This is the elbow of a 6 kg robot arm: it pivots in a fork, is worked by a rod at its tail and carries the rolling forearm in front. From the pivot, y runs rearward and z up. The fork's cheeks are 102 mm apart. Two 25 × 47 × 15 tapered roller bearings start at x = ±26, with 6 mm seals outside them and 30 × 40 × 4 seals inside, from x = ±17. The rod's 35 mm pin sits at y = 124.9, z = −4.4, and brings 7 kN steadily and 15.4 kN at peak. The roll reducer lies on an axis at z = 110: flange 110 mm across, seated at y = −172, spigot 90 mm, twelve M4 on a 102 mm circle. Its shaft's rear bearing, 68 mm outside, lies at y = −108 to −96. A motor plate hangs on four M5 at x = ±25, z = 69 and 82. A 13 mm cable bundle must pass the pivot. Two stop pads on the lower arm, at x = ±37, meet the front of the pivot lug when the forearm is right down. A separate hood covers the top. 800 a year.

The rod's force has to get from the tail past the pivot to the neck, so the structure follows that line. Two upright walls, 9 mm thick, join neck, pivot lug and tail, and a 16 mm web ties the two lugs together. The hood then carries nothing.

A356 keeps the weight off the shoulder. Sand cores form the hollow neck and the pockets. I estimate 92 MPa at the tail at peak load, which a strain-gauge test has to confirm. The casting must be heat treated to T6, which yields at about 165 MPa; as cast, A356 yields at about 85 MPa and would not hold this.

The pivot lug is 94 mm wide and leaves 4 mm to each cheek. A 32 mm slot through its middle passes the cables between the bearings. Each bearing bore is 0.015 mm under size to grip the outer ring.

The tail seat is 40 mm long, so the pin is well held in soft metal. The neck is 128 mm across; its reducer and rear bearing seats share one axis. Two ribs, one on each side of the cable slot, carry the motor plate.

The part in FreeCAD (millimetres):

```python
"""Elbow housing."""

import math
import FreeCAD as App
import Part
from FreeCAD import Vector

ELBOW_OFFSET = 110
CRANK_LENGTH, CRANK_DROP = 125, 2  # from the pivot to the rod's pin, and the degrees that the pin lies under the forearm's line
DRAFT, STOCK = 1.2, 2.5
FINE, HOUSED = 0.02, 0.015  # on the bore that the roll shaft's rear bearing slides into; off the bore that grips a tapered bearing's outer ring, N7
PITCH = {3: 0.5, 4: 0.7, 5: 0.8, 6: 1, 8: 1.25, 10: 1.5}
CLEAR = {3: 3.4, 4: 4.5, 5: 5.5, 6: 6.6, 8: 9, 10: 11, 16: 18}
HEAD_ROOM = {3: 6.5, 4: 8, 5: 10, 6: 11, 8: 14, 10: 18}
X, Y, Z = Vector(1, 0, 0), Vector(0, 1, 0), Vector(0, 0, 1)
ORIGIN, SIDES = (0, 0, 0), (1, -1)
WRIST_CLIP = (13, 12, 1.5, 5, 18, 0)
CRANK_THICK = 30
EYE_R = 34
PIN_D = 35
PIN_FLANGE = (56, 4)
PIN_PCD = 46
TAIL_SEAT = 40
LUG_R, LUG_HALF, TAIL_LUG, TAIL_LUG_R = 55, 47, (120, -40), 40
LUG_FRONT, ROD_RELIEF, ROD_RELIEF_TILT = -72, 29, 19  # the lug's front flank meets the two pads, and its relief clears the rod until the neck lies on the lower arm
ELBOW_BEARING = (25, 47, 15)
ELBOW_BEARING_AT = 26
INNER_SEAL = (30, 40, 4)
INNER_SEAL_AT = 17
TRAY_HALF, TRAY_FOOT, TRAY_TOP, TRAY_FRONT, TRAY_REAR, BELLY, BELLY_HALF = 75, 46, 56, -84, 248, -2, 48
SIDE_WALL, SIDE_WALL_TOP, SIDE_WALL_END, TAIL_WEB = (43, 52), 132, 186, 16  # under the hood two walls join neck, lug and tail, and a web joins the two lugs
HOOD_FRONT = -108
HOOD_SCREW_X = 66
CHIN_FOOT, CHIN_TOP = -68, 92  # the seam between the hood and the neck's flare
ROLL_D = 128
NECK_FRONT = -196
NECK_REAR = -92
UNIT_FLANGE = (110, -198, -172)
UNIT_SPIGOT = (90, -172, -164)
UNIT_FLANGE_SCREWS = (102, 12)
ROLL_REAR = (45, 68, 12)
ROLL_REAR_AT = -108
R_PLATE_AT = -38
POST_TOP = 90


def frame(at, z=Z, x=None, spin=0):
    """A place with its z along a direction."""
    z = Vector(z).normalize()
    x = x or (Y if abs(z.x) > 0.9 else X)
    return App.Placement(Vector(at), App.Rotation(x, z.cross(x), z, "ZXY") * App.Rotation(Z, spin))


def moved(place, *point):
    return place.multVec(Vector(*point))


def ring_of(pcd, count, centre, normal=Z, start=0):
    """Points of a bolt circle."""
    return [moved(frame(centre, normal, spin=start + 360 * k / count), pcd / 2, 0, 0) for k in range(count)]


def outline(points):
    """A polygon through (u, v, corner radius) points, as the start, middle and end of each corner, counter-clockwise."""
    flat, corners = [Vector(p[0], p[1], 0) for p in points], []
    for k, here in enumerate(flat):
        back, on = (flat[k - 1] - here).normalize(), (flat[(k + 1) % len(flat)] - here).normalize()
        r, half = points[k][2] if len(points[k]) > 2 else 0, back.getAngle(on) / 2
        if r:
            reach = r / math.tan(half)
            corners.append((here + back * reach, here + (back + on).normalize() * (r / math.sin(half) - r), here + on * reach))
        else:
            corners.append((here, here, here))
    return corners


def band(circles):
    """The outline of a band laid counter-clockwise round (u, v, radius) circles."""
    normals, corners = [], []
    for (u, v, r), (u1, v1, r1) in zip(circles, circles[1:] + circles[:1]):
        normals.append(math.atan2(v1 - v, u1 - u) - math.acos((r - r1) / math.hypot(u1 - u, v1 - v)))
    for k, (u, v, r) in enumerate(circles):
        sweep = (normals[k] - normals[k - 1]) % math.tau
        angles = [normals[k - 1] + sweep * f for f in (0, 0.5, 1)]
        corners.append(tuple(Vector(u + r * math.cos(a), v + r * math.sin(a), 0) for a in angles))
    return corners


def is_arc(corner):
    return (corner[0] - corner[2]).Length > 1e-6


def joined(corners):
    """The face within an outline."""
    edges = []
    for corner, following in zip(corners, corners[1:] + corners[:1]):
        if is_arc(corner):
            edges.append(Part.Arc(*corner).toShape())
        if (corner[2] - following[0]).Length > 1e-6:
            edges.append(Part.LineSegment(corner[2], following[0]).toShape())
    return Part.Face(Part.Wire(edges))


def oblong(u0, u1, v0, v1, r=0):
    return outline([(u0, v0, r), (u1, v0, r), (u1, v1, r), (u0, v1, r)])


def drawn_in(corners, height):
    """The outline at a height over the parting, made smaller by the draft."""
    inset, drawn = abs(height) * math.tan(math.radians(DRAFT)), []
    for k, corner in enumerate(corners):
        a, b, c = corner
        before = Z.cross((a - corners[k - 1][2]).normalize())
        after = Z.cross((corners[(k + 1) % len(corners)][0] - c).normalize())
        if is_arc(corner):
            centre = Part.Arc(a, b, c).toShape().Curve.Center
            radial = centre - a
            scale = 1 - inset * before.dot(radial) / radial.dot(radial)
            drawn.append(tuple(centre + (p - centre) * scale + Z * height for p in corner))
        else:
            drawn.append((a + (before + after) * (inset / (1 + before.dot(after))) + Z * height,) * 3)
    return drawn


def drafted(corners, back, on, edge=0):
    """A cast body: the outline lies in the parting across X, and is drawn out both ways with draft and rounded end edges."""
    faces = []
    for height in (on, -back):
        end = drawn_in(corners, height)
        faces.append(joined(end))
        if not height:
            continue
        for k, corner in enumerate(corners):
            following = (k + 1) % len(corners)
            if is_arc(corner):
                arc = Part.Arc(*corner).toShape()
                first, last = arc.ParameterRange
                slope = Part.LineSegment(corner[0], end[k][0]).toShape()
                faces.append(slope.revolve(arc.Curve.Center, arc.Curve.Axis, math.degrees(last - first)))
            faces.append(Part.Face(Part.makePolygon([corner[2], corners[following][0], end[following][0], end[k][2], corner[2]])))
    solid = Part.makeSolid(Part.makeShell(faces))
    if edge:
        ends = [height for height in (on, -back) if height]
        solid = solid.makeFillet(edge, [e for e in solid.Edges if any(abs(e.CenterOfMass.z - height) < 1e-5 for height in ends)])
    return solid.transformed(frame(ORIGIN, X).toMatrix())


def slab(corners, half, edge=0):
    """A cast body across the arm, parted in the middle."""
    return drafted(corners, half, half, edge)


def rod(d, at, way, length, d_end=None):
    if d_end:
        return Part.makeCone(d / 2, d_end / 2, length, Vector(at), way)
    return Part.makeCylinder(d / 2, length, Vector(at), way)


def brick(x0, x1, y0, y1, z0, z1, edge=0):
    solid = Part.makeBox(x1 - x0, y1 - y0, z1 - z0, Vector(x0, y0, z0))
    return solid.makeFillet(edge, solid.Edges) if edge else solid


def blend(body, radius, low, high):
    """Fillet the inside corners of a casting that lie between low and high."""
    edges = []
    for edge in body.Edges:
        middle = edge.valueAt(sum(edge.ParameterRange) / 2)
        if not all(a < v < b for a, v, b in zip(low, middle, high)):
            continue
        normals = [face.normalAt(*face.Surface.parameter(middle)) for face in body.ancestorsOfType(edge, Part.Face)]
        a, b = normals[0], normals[-1]
        if a.getAngle(b) > math.radians(15) and body.isInside(middle + (a - b).normalize() * 0.05, 1e-6, False):
            edges.append(edge)
    return body.makeFillet(radius, edges)


def turned(points, at, along):
    """A round cutter through (diameter, z) points."""
    profile = Part.makePolygon([Vector(d / 2, 0, z) for d, z in points + points[:1]])
    return Part.Face(profile).revolve(Vector(0, 0, 0), Z, 360).transformed(frame(at, along).toMatrix())


def clear(points, along, m, depth, sunk):
    """Through holes, counterbored for the screw's head."""
    d, head = CLEAR[m], HEAD_ROOM[m]
    return [turned([(0, 0), (head, 0), (head, sunk), (d, sunk), (d, depth), (0, depth)], p, along) for p in points]


def tapped(points, along, m, depth, through=False, drilled=0):
    """Tapped holes."""
    pitch = PITCH[m]
    d, drilled = round(m - pitch, 1), drilled or depth + math.ceil(4 * pitch) / 2
    end = [(0, depth)] if through else [(d, depth), (d, drilled), (0, drilled + 0.3 * d)]
    return [turned([(0, 0), (m, 0), (m, depth), *end], p, along) for p in points]


def port(points, along, m, depth):
    """Grease holes, tapped at the mouth for a plug."""
    return tapped(points, along, m, m + 3, drilled=depth)


def seat(at, along, d, depth, fit=False):
    """A round recess. fit: finished to H7, or to N7 where HOUSED is taken off, with a lead-in."""
    mouth = [(d + 1, 0), (d, 0.5)] if fit else [(d, 0)]
    return turned([(0, 0), *mouth, (d, depth), (0, depth)], at, along)


def faced(at, along, d, stock=STOCK):
    """A round face that ends at "at"."""
    return seat(Vector(at) - along * stock, along, d, stock)


def pocket(at, along, across, long, wide, depth, r):
    sketch = joined(oblong(-long / 2, long / 2, -wide / 2, wide / 2, r))
    return sketch.extrude(Z * depth).transformed(frame(at, along, across).toMatrix())


def flat(at, along, across, long, wide, stock=STOCK):
    """An open face that ends at "at"."""
    return pocket(Vector(at) - along * stock, along, across, long, wide, stock, 0)


def under_clip(place, clip, deep=0):
    return moved(place, 0, -clip[4], -deep)


HARNESS_LANE = 4  # the wrist's cables pass the elbow here, and bow out beside the rod as it folds


def pin_socket(long, y, z):
    """The seat of the rod's pin, through the tail lug."""
    return [seat((long, y, z), -X, PIN_D, long + 0.5, fit=True)] + tapped(ring_of(PIN_PCD, 4, (long, y, z), X, 45), -X, 5, 14)


TAIL_PIN = CRANK_LENGTH * math.cos(math.radians(CRANK_DROP)), -CRANK_LENGTH * math.sin(math.radians(CRANK_DROP))
R_PLATE_SCREWS = [(s * 25, up) for s in SIDES for up in (-41, -28)]  # from the roll axis
HOOD_SCREWS = [(s * HOOD_SCREW_X, y) for s in SIDES for y in (-52, 75, 172)]
HOOD_SCREW_HOLES = clear([(x, y, TRAY_FOOT - 1) for x, y in HOOD_SCREWS], Z, 5, TRAY_TOP - TRAY_FOOT + 1, 5.2)
NECK_FACE = Vector(0, NECK_FRONT, ELBOW_OFFSET)
NECK_PLUG_WAY = App.Rotation(Y, 36).multVec(X)
NECK_PLUG = Vector(0, HOOD_FRONT - 8, ELBOW_OFFSET) + NECK_PLUG_WAY * (ROLL_D / 2)  # closes the drain of the neck
NECK_FLOOR = UNIT_FLANGE[2] + 18
ELBOW_PORT_WAY = App.Rotation(X, -45).multVec(-Z)
ELBOW_PORTS = port([X * (s * (ELBOW_BEARING_AT - 2.5)) + ELBOW_PORT_WAY * LUG_R for s in SIDES], -ELBOW_PORT_WAY, 5, 37)  # grease goes in between the seals and pushes out past the outer lip
ELBOW_CLIP = App.Placement(Vector(HARNESS_LANE + WRIST_CLIP[0] / 2 + WRIST_CLIP[2], 6, 71), App.Rotation(X, -15)) * frame(ORIGIN, -X, Z)  # on a post over the lug's slot
CLIP_POST, CLIP_SCREW = 7, under_clip(ELBOW_CLIP, WRIST_CLIP)  # it stands inside the screws of the R motor's plate; tap and key reach it through a hole in each wall
REAR_SEAT = seat((0, ROLL_REAR_AT - 4, ELBOW_OFFSET), Y, ROLL_REAR[1] + FINE, ROLL_REAR[2] + 4.5, fit=True)
ELBOW_CUTS = [
    faced(NECK_FACE, Y, ROLL_D + 8, 4.5),
    seat(NECK_FACE, Y, UNIT_FLANGE[0] + 1, UNIT_FLANGE[2] - NECK_FRONT),
    seat((0, UNIT_FLANGE[2], ELBOW_OFFSET), Y, UNIT_SPIGOT[0], UNIT_SPIGOT[2] - UNIT_SPIGOT[1] + 1, fit=True),
    REAR_SEAT,
    *tapped(ring_of(*UNIT_FLANGE_SCREWS, (0, UNIT_FLANGE[2], ELBOW_OFFSET), Y), Y, 4, 12),
    *tapped([NECK_PLUG], -NECK_PLUG_WAY, 5, 10, through=True),
    pocket((0, R_PLATE_AT + 11, POST_TOP + 1), -Z, X, 84, 22, POST_TOP + 1 - TRAY_TOP, 9),
    *tapped([(x, R_PLATE_AT, ELBOW_OFFSET + up) for x, up in R_PLATE_SCREWS], -Y, 5, 13),
    *[pocket((s * 69, 94, TRAY_TOP + 4), -Z, Y, 336, 30, 4, 9) for s in SIDES],
    flat((0, TRAY_REAR - 26, TRAY_TOP), -Z, X, 112, 64, 4),
    *HOOD_SCREW_HOLES,
    *ELBOW_PORTS,
    *[rod(10, (s * SIDE_WALL[1], CLIP_SCREW.y, CLIP_SCREW.z), X * -s, SIDE_WALL[1] - SIDE_WALL[0] + 3) for s in SIDES],
    *tapped([under_clip(ELBOW_CLIP, WRIST_CLIP, CLIP_POST)], -X, 5, CLIP_POST, through=True),
    faced((0, *TAIL_PIN), X, PIN_D + 10, 3),
    faced((TAIL_SEAT, *TAIL_PIN), -X, PIN_FLANGE[0] + 10),
    *pin_socket(TAIL_SEAT, *TAIL_PIN),
]
for side in SIDES:
    inward, face = X * -side, (side * LUG_HALF, 0, 0)
    ELBOW_CUTS += [
        faced(face, inward, 70),
        seat(face, inward, ELBOW_BEARING[1] - HOUSED, LUG_HALF - ELBOW_BEARING_AT, fit=True),
        seat((side * ELBOW_BEARING_AT, 0, 0), inward, INNER_SEAL[1], ELBOW_BEARING_AT - INNER_SEAL_AT, fit=True),
        seat((side * INNER_SEAL_AT, 0, 0), inward, 34, 2),
    ]


def elbow_body():
    y, z = TAIL_PIN
    flare = rod(ROLL_D - 4, (0, HOOD_FRONT + 4, ELBOW_OFFSET), Y, 50, ROLL_D + 91)  # under the hood's front edge the neck spreads into the tray
    side_view = [(NECK_FRONT - 3.5, 30), (TRAY_FRONT + 9, 30), (TRAY_FRONT + 9, 60), (NECK_REAR + 1, 80, 20), (NECK_REAR + 1, 190), (NECK_FRONT - 3.5, 190)]
    neck = rod(ROLL_D, (0, NECK_FRONT - 10, ELBOW_OFFSET), Y, 140).common(slab(outline(side_view), TRAY_HALF))

    piece = slab(oblong(TRAY_FRONT + 4, TRAY_REAR + 3, TRAY_FOOT - 1, TRAY_TOP + 3.5, 2.5), TRAY_HALF + 2)
    plan = [(TRAY_HALF - 4, TRAY_FRONT, 12), (TRAY_HALF + 1, -40, 200), (TRAY_HALF + 1, TRAY_REAR + 4, 38)]
    piece = piece.common(joined(outline(plan + [(-x, v, r) for x, v, r in plan[::-1]])).extrude(Z * 100))
    chin = [(HOOD_FRONT - 6, TRAY_FOOT - 1), (CHIN_FOOT - 1, TRAY_FOOT - 1), (CHIN_FOOT - 1, TRAY_TOP - 2), (HOOD_FRONT + 9.5, CHIN_TOP - 1), (HOOD_FRONT - 6, CHIN_TOP - 1)]
    piece = piece.fuse(slab(outline(chin), TRAY_HALF + 0.5)).removeSplitter()
    piece = piece.cut(brick(-99, 99, HOOD_FRONT - 10, HOOD_FRONT + 50, 0, 100).cut(flare))
    belly = [(62, 52), (100, BELLY, 20), (TRAY_REAR - 8, BELLY, 10), (TRAY_REAR - 1, 52)]
    piece = piece.fuse(slab(outline(belly), BELLY_HALF, 6)).removeSplitter()
    # room for the rod's eye and pin
    piece = piece.cut(rod(2 * EYE_R + 8, (0, y, z), -X, 60, 2 * EYE_R + 11))
    piece = piece.cut(rod(PIN_FLANGE[0] + 12, (TAIL_SEAT + STOCK, y, z), X, 24, PIN_FLANGE[0] + 13.5))
    piece = piece.fuse(slab(band([(0, 0, LUG_R), (58, 46, 6), (LUG_FRONT, 46, 6)]), LUG_HALF - 1, 4)).removeSplitter()
    piece = piece.fuse([rod(66, (s * 30, 0, 0), X * s, LUG_HALF + STOCK - 30, 65) for s in SIDES]).removeSplitter()
    tail_lug = drafted(band([(*TAIL_LUG, TAIL_LUG_R), (167, 8, 5), (92, 22, 5)]), 0, CRANK_THICK + STOCK, 3)
    piece = piece.fuse([tail_lug, rod(PIN_D + 9, (0, y, z), -X, STOCK, PIN_D + 8)]).removeSplitter()
    piece = piece.fuse(rod(PIN_FLANGE[0] + 9, (0, y, z), X, TAIL_SEAT + STOCK, PIN_FLANGE[0] + 7)).removeSplitter()
    piece = piece.fuse(neck).removeSplitter()
    piece = piece.fuse([rod(3, (s * (ROLL_D / 2 - 0.6), NECK_FRONT + 14, ELBOW_OFFSET), Y, HOOD_FRONT - NECK_FRONT - 18) for s in SIDES]).removeSplitter()  # the beads along the neck
    piece = blend(piece, 3, (-47, -77, 44), (47, 65, 47))
    piece = piece.fuse(drafted(outline([(36, -28), (68, -14, 40), (96, -46), (104, 50), (36, 50)]), 0, TAIL_WEB, 3)).removeSplitter()
    walls = [(NECK_REAR - 4, 80), (TRAY_FRONT + 6, 52), (SIDE_WALL_END, 52), (SIDE_WALL_END, 68, 12), (76, SIDE_WALL_TOP, 80), (NECK_REAR + 22, SIDE_WALL_TOP, 40), (NECK_REAR - 4, SIDE_WALL_TOP + 14)]
    piece = piece.fuse(slab(outline(walls), SIDE_WALL[1])).removeSplitter()
    for x in (s * SIDE_WALL[1] for s in SIDES):
        piece = blend(piece, 2, (x - 1, CHIN_FOOT - 2, TRAY_TOP + 1), (x + 1, SIDE_WALL_END - 6, TRAY_TOP + 4))
    return piece


def elbow_core():
    top, end, floor = SIDE_WALL_TOP + 24, SIDE_WALL_END + 16, TRAY_TOP + 4
    piece = slab(outline([(NECK_REAR + 2, top), (NECK_REAR + 2, 82, 20), (TRAY_FRONT + 11, floor, 12), (end, floor, 7), (end, top)]), SIDE_WALL[0], 5)
    piece = piece.cut(brick(-SIDE_WALL[1], SIDE_WALL[1], -61, R_PLATE_AT + 3.2, 40, POST_TOP, 4))  # the rib that carries the motor plate; the cable slot then parts it in two
    floor, rear, r = UNIT_FLANGE[2] - STOCK, ROLL_REAR_AT - 3, ROLL_D / 2 - 7
    neck = [(0, NECK_FRONT - 32), (52, NECK_FRONT - 30), (52, floor, 2), (42, floor), (42, NECK_FLOOR), (r, NECK_FLOOR, 6), (r, rear, 3), (32.2, rear), (32.2, NECK_REAR + 16), (0, NECK_REAR + 18)]
    piece = piece.fuse(joined(outline(neck)).revolve(Vector(0, 0, 0), Y, 360).translated(Z * ELBOW_OFFSET)).removeSplitter()
    slot = [(-46, -18, 2), (-52, -18, 2), (-63, 38, 7), (-88, 38, 5), (-50, -72, 20), (30, -72, 20), (30, 70, 8), (-5, 140, 8), (-80, 140, 8), (-80, 66, 8), (-54, 60, 8)]
    piece = piece.fuse(slab(outline(slot), 16)).removeSplitter()
    belly = [(62, 74, 6), (74, 50, 8), (104, BELLY + 8, 14), (TRAY_REAR - 15, BELLY + 8, 8), (TRAY_REAR - 10, 50, 8), (TRAY_REAR - 10, 74, 6)]
    piece = piece.fuse(slab(outline(belly), BELLY_HALF - 7, 4)).removeSplitter()
    piece = piece.cut(rod(2 * EYE_R + 24, (-60, *TAIL_PIN), X, 120))
    piece = piece.cut(brick(CLIP_SCREW.x, CLIP_SCREW.x + CLIP_POST, CLIP_SCREW.y - 9, CLIP_SCREW.y + 16, 50, CLIP_SCREW.z + 9, 2.5))
    relief = brick(-27.5, -2.5, -52, 52, -66, -ROD_RELIEF, 3).rotated(Vector(0, 0, 0), X, ROD_RELIEF_TILT)
    return piece.fuse(relief).removeSplitter()  # the rod comes close to the lug when the elbow is folded


piece = elbow_body().cut(elbow_core())
for cut in ELBOW_CUTS:
    piece = piece.cut(cut)

result = piece.removeSplitter()
Part.show(result)
```
